The thrust bearings of a robot's ball screw need holding in their housing. Please design the piece that closes it.

From the housing's end face, the bearings' outer rings stand 0.2 mm proud. They are 72 mm outside, and the rollers' cage needs 62 mm clear inside. A locknut 45 mm across turns on the screw in the same space. The housing has ten M6 threads on an 85 mm circle, 15 mm deep, the first at 18 degrees. A tube of 104 mm bore surrounds everything; in it, the heads of the gearbox's screws begin 18.7 mm from the housing's end face.

When the actuator pushes, its whole force comes out through these rings: about 11 kN from the robot's weight, 41 kN at the drive's rating, and 98 kN at its short peak. The space is dry and greased. One robot a year uses three.

The 0.2 mm by which the rings stand proud makes the cap bear on them, not on the housing. It is a 42CrMo4 ring, rough-turned from tube, quenched and tempered, then finished and drilled: 100 mm outside, 2 mm clear of the surrounding tube, with a 62 mm bore that clears cage and locknut.

Ten class 12.9 M6 screws share the peak at 9.8 kN each; one holds about 20.1 mm² × 970 MPa = 19.5 kN. At 14 mm thick, 7.5 mm stays under the sunk heads.

The ring's own bending is the weak point. The rated force gives 41 kN × 9 mm / 2π = 59 N m on about 290 mm³ at a counterbore, or 200 MPa. The 98 kN peak would give some 480 MPa, and plain C45 yields at about 340: a cap of that would miss the peak by some 40%. So the steel is 42CrMo4, quenched and tempered to yield at 750 MPa or more. It reaches that in so thin a ring, but not in thick bar, so it is hardened after rough turning.

The screws are tightened with a torque wrench to 12 N m, about 12 kN each: 120 kN in all, so that the 98 kN peak can't lift the cap off the rings. This bends it by 120 kN × 9 mm / 2π = 172 N m, or some 590 MPa; the peak adds about a tenth, as the rings are far stiffer than the cap, which makes some 650 of the steel's 750. At the screws' full 17 N m or so they would press with some 160 kN across the 0.2 mm gap, and 160 kN × 9 mm / 2π = 229 N m would bend the cap at about 790 MPa, too much even for that steel. The note at the head of the model gives both the steel and the 12 N m.

The model, in CadQuery:

```python
"""Bearing cap. Its face on the bearings' outer rings is z = 0, 0.2 off the housing's end face; z runs away from the housing, and the screws' heads are sunk in the far face.
Of 42CrMo4, quenched and tempered after rough turning to yield at 750 MPa or more; its screws are tightened to 12 N m, no more, as they bend it across that gap."""

import cadquery as cq

CLEAR = {4: 4.5, 5: 5.5, 6: 6.6, 8: 9, 10: 11, 12: 13.5, 16: 17.5, 20: 24}
COUNTERBORE = {4: 8, 5: 10, 6: 11, 8: 15, 12: 20, 16: 26}
LEAD_IN = 0.5  # chamfer on bores, spigots and shaft ends
THRUST_SHOULDER = 62
THRUST_CAP_D, THRUST_CAP_T, THRUST_PCD, THRUST_SCREWS = 100, 14, 85, 10  # M6 of class 12.9, which bear 195 kN

cap = (
    cq.Workplane("XY")
    .circle(THRUST_CAP_D / 2)
    .circle(THRUST_SHOULDER / 2)
    .extrude(THRUST_CAP_T)
    .faces("|Z")
    .edges()
    .chamfer(LEAD_IN)
)

size = 6
cap = (
    cap.faces(">Z")
    .workplane(origin=(0, 0, THRUST_CAP_T))
    .polarArray(THRUST_PCD / 2, 180 / THRUST_SCREWS, 360, THRUST_SCREWS)
    .cboreHole(CLEAR[size], COUNTERBORE[size], size + 0.5)
)

result = cap
```
